Six tubes, a power cord and a thermocouple run through the 40 mm bore of a moving steel rod. One part near the rod's tail must keep them in place; everything travels together.

Angles are anticlockwise about the bore's axis, seen from the front.

- On the axis: a straight 6.35 mm gas tube, which can carry the part.
- At 14.3 mm radius: 6.35 mm tubes at 72°, 28° and −28°; 9.525 mm water tubes at ±140°; a 4.1 mm cord at −69°, in a 6.5 mm sleeve that must be gripped.
- A 3.2 mm thermocouple sheath touches the 28° tube, on its side facing 236°.
- No tube may touch the bore.
- All lines are fixed at their front ends beforehand. The outer ones can be sprung outward. The cord is bare just ahead of its sleeve, and has slack to shift endwise with it.
- The tube at −28° carries hot air and may reach 240 °C.
- About 0.35 litre of air must pass the part each way per stroke, 100,000 strokes a year.
- We build 60 units a year, with one in each.

Since the lines are already fixed at the front, the spacer slides onto the gas tube alone and the others enter from its rim. Each outer seat therefore has a mouth narrower than its tube: 5 mm for the 6.35 mm tubes, 8 mm for the water tubes. The lips must give about 0.7 mm a side, so the material has to be soft, and it touches a tube at up to 240 °C. PTFE does both. It is milled from plate, as 60 a year won't pay for a mould.

The 6.2 mm bore grips the gas tube by 0.15 mm. The disc is 39.5 mm across, 0.25 mm a side inside the rod. Even with all play taken up, the water tubes stay 0.4 mm off the steel.

The cord passes its 5 mm mouth bare; then its sleeve is pushed endwise into a 6.4 mm seat, 0.1 mm tight. The sheath lies in a 4 mm notch that opens into the 28° tube's seat, so that tube shuts it in.

Outside the lines, the mouths leave about 4 × 13 + 2 × 9.5 = 71 mm² for the air.

The part in build123d (millimetres):

```python
"""Tube spacer. Sits on the gas tube and keeps the others, which clip in from its rim, off the rod's bore. It grips the cord's sleeve; the 28° tube shuts the thermocouple's sheath in its notch; the air passes by the mouths."""

from math import cos, radians, sin
from build123d import *

EDGE = 0.5
SMALL = 6.35
BUNDLE_R = 14.3
GAUGE_ANGLE = 72
COOLANT_ANGLE = 28
WATER_ANGLE = 140
POWER_ANGLE = -69
SPACER_D = 39.5
SPACER_T = 12
SPACER_BORE = 6.2
SMALL_CLEAR = 6.6
LARGE_CLEAR = 9.8
SPACER_SLOTS = [((GAUGE_ANGLE, COOLANT_ANGLE, -COOLANT_ANGLE, POWER_ANGLE), 5), ((WATER_ANGLE, -WATER_ANGLE), 8)]
SHEATH_D, SHEATH_ANGLE, SHEATH_NOTCH = 3.2, 236, 4  # the thermocouple's steel sheath: its diameter, the side of the 28° tube that it lies on, and the width of its notch
SLEEVE_SEAT = 6.4


def polar(r, angle):
    return r * cos(radians(angle)), r * sin(radians(angle))


GAUGE_AT = polar(BUNDLE_R, GAUGE_ANGLE)
COOLANT_AT = [polar(BUNDLE_R, a) for a in (COOLANT_ANGLE, -COOLANT_ANGLE)]
WATER_AT = [polar(BUNDLE_R, a) for a in (WATER_ANGLE, -WATER_ANGLE)]
POWER_AT = polar(BUNDLE_R, POWER_ANGLE)
SHEATH_OFF = (SMALL + SHEATH_D) / 2


def section(*steps):
    """Half section of a round piece, from its corners (diameter, z)."""
    return Face(Wire.make_polygon([(d / 2, 0, z) for d, z in steps]))


def band(inner, outer, z, height):
    return section((inner, z), (outer, z), (outer, z + height), (inner, z + height))


def rims(piece, *corners):
    """The round edges at these (diameter, z)."""
    return [e for e in piece.edges().filter_by(GeomType.CIRCLE) if any((e.arc_center - Vector(0, 0, z)).length + abs(2 * e.radius - d) < 0.001 for d, z in corners)]


def holes(places, d, z, depth):
    """Holes from z, upward for a positive depth."""
    with Locations(*[(x, y, z + depth / 2) for x, y in places]):
        Cylinder(d / 2, abs(depth), mode=Mode.SUBTRACT)


with BuildPart() as spacer:
    revolve(band(SPACER_BORE, SPACER_D, 0, SPACER_T))
    chamfer(rims(spacer, (SPACER_D, 0), (SPACER_D, SPACER_T)), EDGE)
    holes([GAUGE_AT, *COOLANT_AT], SMALL_CLEAR, 0, SPACER_T)
    holes(WATER_AT, LARGE_CLEAR, 0, SPACER_T)
    holes([POWER_AT], SLEEVE_SEAT, 0, SPACER_T)
    with BuildSketch():
        with Locations(Pos(*COOLANT_AT[0]) * Rot(Z=SHEATH_ANGLE) * Pos(SHEATH_OFF / 2)):
            SlotCenterToCenter(SHEATH_OFF, SHEATH_NOTCH)
        for angles, width in SPACER_SLOTS:
            with Locations(*[Rot(Z=angle) * Pos(BUNDLE_R + SPACER_D / 2) for angle in angles]):
                SlotCenterToCenter(SPACER_D, width)
    extrude(amount=SPACER_T, mode=Mode.SUBTRACT)

result = spacer.part
```
